- Brings the motor's torque into an extruder's gearbox and drives the first reduction.
- Places are measured from the shaft's inner end. Ball bearing 35 × 72 × 17 at 0–17; a second at 75–92.
- Driven wheel: 80 teeth, module 2, 20° pressure angle, teeth at 26–66, its axis 104 mm away. The ratio is 24:80.
- Lip seal for a 35 mm shaft at 121–128.
- Torque limiter: clamping hub, bore 32 with a 10 × 8 key, from 154 to 214.
- 2000 rpm. The limiter lets through at most 110 Nm.
- Oil on the inside, dry beyond the seal.
- 12 a year.

Could the pinion be a separate gear? With 24 teeth of module 2 its root is 43 mm across. On a 35 mm shaft that leaves 4 mm of rim, and a keyway would take over 3 of it. So the teeth are cut on the shaft itself. The pinion is 44 wide, 2 more than the wheel at each side, to allow for end float. The necks beside it are 41.5, just under the root, so the hob runs out freely and the bearings still get shoulders.

Tooth force is 110 / 0.024 = 4.6 kN, which asks for hard flanks: 20MnCr5, turned, hobbed, case-hardened, then ground on its seats, with reliefs at the shoulders. The hub end is 32 mm with a closed 45 mm keyway. Its nominal shear is only 17 MPa, so the hub sets that size, not strength.

CAD program (CadQuery, mm):

```python
"""Input shaft. z counts from the gearbox's front face: the shaft's inner end, the brief's zero, is at z = 358."""

import math
import cadquery as cq

CASE_WALL = 375
COVER_X = 433
BELL_X = 506
MAIN_MODULE = 2
INPUT_TEETH = 24
MAIN_FACE = 44
WHEEL_X = CASE_WALL + 7
INPUT_END_D = 32
INPUT_END = (BELL_X + 6, BELL_X + 64)
BACKLASH = 0.05
BALL = (35, 72, 17)
RING_GRIP = 0.01
QUENCH_R = 0.6
RELIEF = (2.5, 0.3, 15)
KEY_R = 0.5
INPUT_NECK = 41.5
KEYS = {10: (3, 3, 1.8), 14: (5, 5, 3), 25: (8, 7, 4), 32: (10, 8, 5), 38: (10, 8, 5), 40: (12, 8, 5)}  # DIN 6885: width, height, depth in the shaft
INPUT_KEY = 45


def polar(radius, angle):
    return radius * math.cos(math.radians(angle)), radius * math.sin(math.radians(angle))


def gear(module, teeth, start, face, pressure=20, shift=0):
    """Involute teeth, the first on +X, each thinned for backlash."""
    pitch = module * teeth / 2
    base, root, tip = pitch * math.cos(math.radians(pressure)), pitch + (shift - 1.25) * module, pitch + (shift + 1) * module

    def involute(radius):
        angle = math.acos(min(base / radius, 1))
        return math.degrees(math.tan(angle) - angle)

    def half(radius):
        return math.degrees((math.pi / 2 + 2 * shift * math.tan(math.radians(pressure)) - BACKLASH) / teeth) + involute(pitch) - involute(radius)

    foot = max(base, root)
    radii = [foot + (tip - foot) * share for share in (0, 0.1, 0.3, 0.6, 1)]
    outline = cq.Workplane("XY", origin=(0, 0, start)).moveTo(*polar(root, -half(foot)))
    for k in range(teeth):
        middle = 360 * k / teeth
        rising = [polar(radius, middle - half(radius)) for radius in radii]
        falling = [polar(radius, middle + half(radius)) for radius in reversed(radii)]
        if root < base:
            outline = outline.lineTo(*rising[0])
        outline = outline.spline(rising).threePointArc(polar(tip, middle), falling[0]).spline(falling)
        if root < base:
            outline = outline.lineTo(*polar(root, middle + half(foot)))
        outline = outline.threePointArc(polar(root, middle + 180 / teeth), polar(root, middle + 360 / teeth - half(foot)))
    return outline.close().extrude(face)


def round_corners(part, radius, *corners):
    """Fillets the circular edges about Z; each corner is (diameter, z)."""

    def at_corner(edge):
        return edge.geomType() == "CIRCLE" and any(math.dist((2 * edge.radius(), edge.Center().z), at) < 0.05 for at in corners)

    return part.edges().filter(at_corner).fillet(radius)


def relief_line(diameter, shoulder, way):
    """From the top of its ramp, along its floor and up the shoulder."""
    width, depth, ramp = RELIEF
    run_out, floor, over = depth / math.tan(math.radians(ramp)), diameter - 2 * depth, diameter + 4 * depth
    return (over, shoulder + way * (width + 2 * run_out)), (floor, shoulder + way * (width - run_out)), (floor, shoulder), (over, shoulder)


def reliefs(part, *shoulders):
    """Room for the grinding wheel's edge; each shoulder is the seat's diameter, its z, and the way to the seat."""
    lines = [relief_line(*each) for each in shoulders]
    for corners in lines:
        part = part.cut(turned(*corners))
    return round_corners(part, QUENCH_R, *[corners[2] for corners in lines])


def turned(*profile):
    """A closed profile of (diameter, z) about Z."""
    return cq.Workplane("XZ").polyline([(diameter / 2, z) for diameter, z in profile]).close().revolve(360, (0, 0, 0), (0, 1, 0))


def gear_shaft(start, *steps, lead=0.6):
    """A stepped shaft along Z with a lead-in on each step that stands over its neighbour."""
    sizes, corners = [0, *[diameter for diameter, _ in steps], 0], [(0, start)]
    for before, (diameter, end), after in zip(sizes, steps, sizes[2:]):
        begin = corners[-1][1]
        corners += [(diameter - 2 * lead, begin), (diameter, begin + lead)] if diameter > before + 2 * lead else [(diameter, begin)]
        corners += [(diameter, end - lead), (diameter - 2 * lead, end)] if diameter > after + 2 * lead else [(diameter, end)]
    return turned(*corners, (0, steps[-1][1]))


def key_seat(diameter, middle, length):
    """The cutter for a closed keyway on the +X side of a shaft along Z."""
    width, height, depth = KEYS[diameter]
    key = cq.Workplane("YZ", origin=(diameter / 2 - depth, 0, middle)).slot2D(length, width, 90).extrude(height)
    return key.faces("<X").edges().fillet(KEY_R)


part = gear_shaft(CASE_WALL - BALL[2], (BALL[0] + RING_GRIP, CASE_WALL), (INPUT_NECK, COVER_X), (BALL[0] + RING_GRIP, COVER_X + BALL[2]), (BALL[0], INPUT_END[0]), (INPUT_END_D, INPUT_END[1]))
part = reliefs(part, (BALL[0], CASE_WALL, -1), (BALL[0], COVER_X, 1), (INPUT_END_D, INPUT_END[0], 1))
part = part.union(gear(MAIN_MODULE, INPUT_TEETH, WHEEL_X, MAIN_FACE))
part = round_corners(part, QUENCH_R, (INPUT_NECK, WHEEL_X), (INPUT_NECK, WHEEL_X + MAIN_FACE))
part = part.cut(key_seat(INPUT_END_D, sum(INPUT_END) / 2, INPUT_KEY))

result = part
```
